Power, encoder and brake leads of a cart's motor end in this part, where cables that move with the suspension plug in; 240 a year are needed, tight against dust and splashes. It seats on a flat 42 mm wide on the motor's cover, and from the centre of that flat there is a 25 mm window for the leads and M3 threads at X ±17, Y ±19, with a ceiling 35 mm above the flat at full suspension travel. It must hold an M16 x 1.5 panel socket facing -X and M12 x 1 and M8 x 1 sockets facing +X, each with 9 mm of thread, hexagon flanges 3 mm larger than the thread and cable connectors 4 mm larger, and the part may reach X ±35 before the cables run out of room.

The sockets need deep threads in the sides and a sealed top, so I mill the box from a solid 6061-T6 block, hollowed from below. A folded box would be too thin for 9 mm of thread.

The block is 56 x 48 x 28 mm. With 3 mm screw heads on top it stays 4 mm under the ceiling. The hollow is 28 x 30 mm and 24 mm deep, which clears the 25 mm window and leaves a 4 mm roof. The side walls are 14 mm thick, so every socket's thread is fully held, and the four 3.4 mm screw holes run down through solid metal beside the hollow.

All sockets sit 14 mm above the flat. The M12 and M8 are 16 mm apart; their connectors, 16 and 12 mm across, then keep 2 mm between them. The three thread sizes can't be confused.

CAD program (build123d, mm):

```python
"""Terminal box."""

from collections import namedtuple
from functools import cache
from build123d import *

SIDES = (-1, 1)
CUT = Mode.SUBTRACT
CLEAR = {3: 3.4, 4: 4.5, 5: 5.5, 6: 6.6, 8: 9, 10: 11}  # ISO 273 medium


def corners(dx, dy, y=0):
    return [(i * dx / 2, y + j * dy / 2) for i in SIDES for j in SIDES]


TERMINAL_BOX, TERMINAL_ROOM, TERMINAL_HOLES, TERMINAL_Z = (56, 48, 28), (28, 30, 24), corners(34, 38), 14
Round = namedtuple("Round", "d pitch side y length")  # a round connector: its thread, its place in the terminal box, its length
ROUNDS = {"motor": Round(16, 1.5, -1, 0, 42), "encoder": Round(12, 1, 1, -7, 38), "brake": Round(8, 1, 1, 9, 28)}


def half_section(*points):
    """The half section of a turned piece through (diameter, z) points; a third number chamfers that corner."""
    spot, outline = [Vector(p[0] / 2, p[1]) for p in points], []
    for k, p in enumerate(points):
        near = (spot[k - 1], spot[(k + 1) % len(spot)])
        outline += [spot[k] + (q - spot[k]).normalized() * p[2] for q in near] if len(p) > 2 else [spot[k]]
    return Plane.XZ * Face(Wire.make_polygon(outline))


@cache
def hole(d, depth, lead=0):
    """A hole down from z = 0, with a lead-in if one is given."""
    mouth = [(d + 2 * lead, 0), (d, -lead)] if lead else [(d, 0)]
    return Solid.revolve(half_section((0, 0), *mouth, (d, -depth), (0, -depth)), 360, Axis.Z)


def round_seat(name):
    """The place of a round socket in the side of the terminal box."""
    side = ROUNDS[name].side
    return Pos(side * TERMINAL_BOX[0] / 2, ROUNDS[name].y, TERMINAL_Z) * Rot(0, side * 90, 0)


@cache
def make_terminal_box():
    with BuildPart() as box:
        with BuildSketch():
            RectangleRounded(*TERMINAL_BOX[:2], 3)
        extrude(amount=TERMINAL_BOX[2])
        with BuildSketch():
            RectangleRounded(*TERMINAL_ROOM[:2], 4.5)
        extrude(amount=TERMINAL_ROOM[2], mode=CUT)
        with Locations(*TERMINAL_HOLES):
            Hole(CLEAR[3] / 2)
        for name, connector in ROUNDS.items():
            with Locations(round_seat(name)):
                add(hole(connector.d, TERMINAL_BOX[0] / 2 - 8), mode=CUT)
    return box.part


result = make_terminal_box()
```
